Three upright shafts swing the platform of a heated microplate shaker round a 3 mm circle; your part holds them and the motor. The platform ties the shafts together, so they bind unless parallel. Datum: driven shaft's axis, y to the rear, z = 0 at your top.

- Shafts: (0, 0), (−50, −50), (50, −50). Each has two 608 bearings, 22 × 7 mm, at z −7 to 0 and −20 to −13, held up and down.
- Motor: 42 mm wide, axis (−69.7, 0), face at z = −10, 16 mm spigot, four M3 threads on a 30 mm circle at 45°.
- Pulleys run 1.5 mm above you.
- Chassis floor: z = −40, M5 clearance holes at (−107, 8), (−107, −58), (0, −58), (57, 8).

Room: x −125 to 75, y −78 to 23. Orbiting mass pulls 40 N, 23 mm above you, at 1,600 rpm. 2,000 a year.

All three shafts sit in one piece, so their wells can be bored in a single set-up and stay parallel. It is sand-cast iron, milled and bored. Iron grows with heat nearly as much as the bearings' steel, so the press fits last.

- **Wells.** Each is 21.99 mm, bored straight through a boss 33 mm wide and 25 mm deep, which leaves 5.5 mm of wall. Two 23 mm grooves take circlips between the bearings. The outer rings bear on these, which holds the shaft up and down.
- **Motor.** The plate is 9 mm thick, with a pad 1 mm proud under it, so only the pad needs milling there. The screws' 3 mm heads sink into 3.5 mm counterbores, because the pulley passes 1.5 mm over the top.
- **Legs.** Four 18 mm legs reach the floor and are tapped M5, 13 mm deep.

Draft of 1.5° and 2.5 mm fillets at the roots suit the sand mould.

The model, in CadQuery:

```python
"""Drive base."""

from math import cos, radians, sin, tan
import cadquery as cq

CHASSIS_Z = 10
CHASSIS_T = 2
FLOOR_Z = CHASSIS_Z + CHASSIS_T
CRANKS = [(0, 0), (-50, -50), (50, -50)]
TABLE, TABLE_AT, TABLE_Z, TABLE_R, CAST_DRAFT = (192, 92, 10), (-25, -25), 52, 14, 1.5
LEGS, LEG_D, BOSS_D, BOSS_L = [(-107, 8), (-107, -58), (0, -58), (57, 8)], 18, 33, 25
BEARING_D, BEARING_W, BEARING_GAP = 22, 7, 6  # two 608-2Z on each journal
BEARING_FIT, SEAT_LEAD = 0.01, 0.6  # M7 and g6: the load turns with the inner rings, so only the outer ones are tight
BEARING_SEAT = BEARING_D - BEARING_FIT
BORE_CLIP, BORE_SLOT = (23, 18, 1), 1.1  # DIN 472
BORE_GROOVES = (-BEARING_W - BORE_CLIP[2], -BEARING_W - BEARING_GAP + BORE_CLIP[2] - BORE_SLOT)
MOTOR_X = -69.7
MOTOR_D = 42
MOTOR_PCD = 30
MOTOR_SPIGOT = 16
LEG_THREAD = 13
MOTOR_HEAD = (6.5, 3.5)


def slope(angle):
    return tan(radians(angle))


def polar(r, angle):
    return r * cos(radians(angle)), r * sin(radians(angle))


def pin(d, length, draft=0.5):
    """A drafted boss or core pin along +z, d across at z = 0; a negative draft narrows it."""
    return cq.Solid.makeCone(d / 2, d / 2 + length * slope(draft), length)


MOTOR_SCREWS = [(MOTOR_X + x, y) for x, y in (polar(MOTOR_PCD / 2, a) for a in (45, 135, 225, 315))]
LEG_L, MOTOR_PAD = TABLE_Z - FLOOR_Z, 1


def drive_casting(stock):
    """The drive base as cast, its top on z = 0, with stock on the faces that are milled."""
    underside = MOTOR_PAD - TABLE[2]
    casting = (
        cq.Workplane("XY", origin=(*TABLE_AT, underside))
        .placeSketch(cq.Sketch().rect(*TABLE[:2]).vertices().fillet(TABLE_R))
        .extrude(stock - underside, taper=-CAST_DRAFT)
    )
    for d, length, places in (
        (LEG_D - 2 * stock * slope(CAST_DRAFT), LEG_L + stock, LEGS),
        (BOSS_D, BOSS_L, CRANKS),
    ):
        boss = pin(d, length + underside, CAST_DRAFT)
        casting = casting.union(
            cq.Workplane("XY", origin=(0, 0, -length))
            .pushPoints(places)
            .eachpoint(lambda loc: boss.moved(loc), True)
        )
    casting = (
        casting.edges("%CIRCLE")
        .filter(lambda e: e.IsClosed() and abs(e.Center().z - underside) < 0.01)
        .fillet(2.5)
    )
    pad = cq.Solid.makeCone(
        MOTOR_D / 2 - 2 - stock,
        MOTOR_D / 2 - 1,
        MOTOR_PAD + stock,
        cq.Vector(MOTOR_X, 0, underside - MOTOR_PAD - stock),
    )
    return casting.union(cq.Workplane(obj=pad))


# bearing bore with a lead at each end
seat_r = BEARING_SEAT / 2
bore = (
    cq.Workplane("XZ")
    .polyline([
        (0, 0),
        (seat_r + SEAT_LEAD, 0),
        (seat_r, -SEAT_LEAD),
        (seat_r, -BOSS_L + SEAT_LEAD),
        (seat_r + SEAT_LEAD, -BOSS_L),
        (0, -BOSS_L),
    ])
    .close()
    .revolve(360, (0, 0, 0), (0, 1, 0))
    .val()
)

base = drive_casting(0).cut(
    cq.Workplane("XY").pushPoints(CRANKS).eachpoint(lambda loc: bore.moved(loc), True)
)
for z in BORE_GROOVES:  # two circlips between the bearings hold the eccentric up and down
    base = base.cut(
        cq.Workplane("XY", origin=(0, 0, z)).pushPoints(CRANKS).circle(BORE_CLIP[0] / 2).extrude(BORE_SLOT)
    )
base = (
    base.copyWorkplane(cq.Workplane("XY"))
    .pushPoints([(MOTOR_X, 0)])
    .hole(MOTOR_SPIGOT + 0.5)
)
base = (
    base.copyWorkplane(cq.Workplane("XY"))
    .pushPoints(MOTOR_SCREWS)
    .cboreHole(3.4, *MOTOR_HEAD)
)
for r, depth in ((2.5, LEG_THREAD), (2.1, LEG_THREAD + 3)):
    base = base.cut(
        cq.Workplane("XY", origin=(0, 0, -LEG_L)).pushPoints(LEGS).circle(r).extrude(depth)
    )

result = base
```
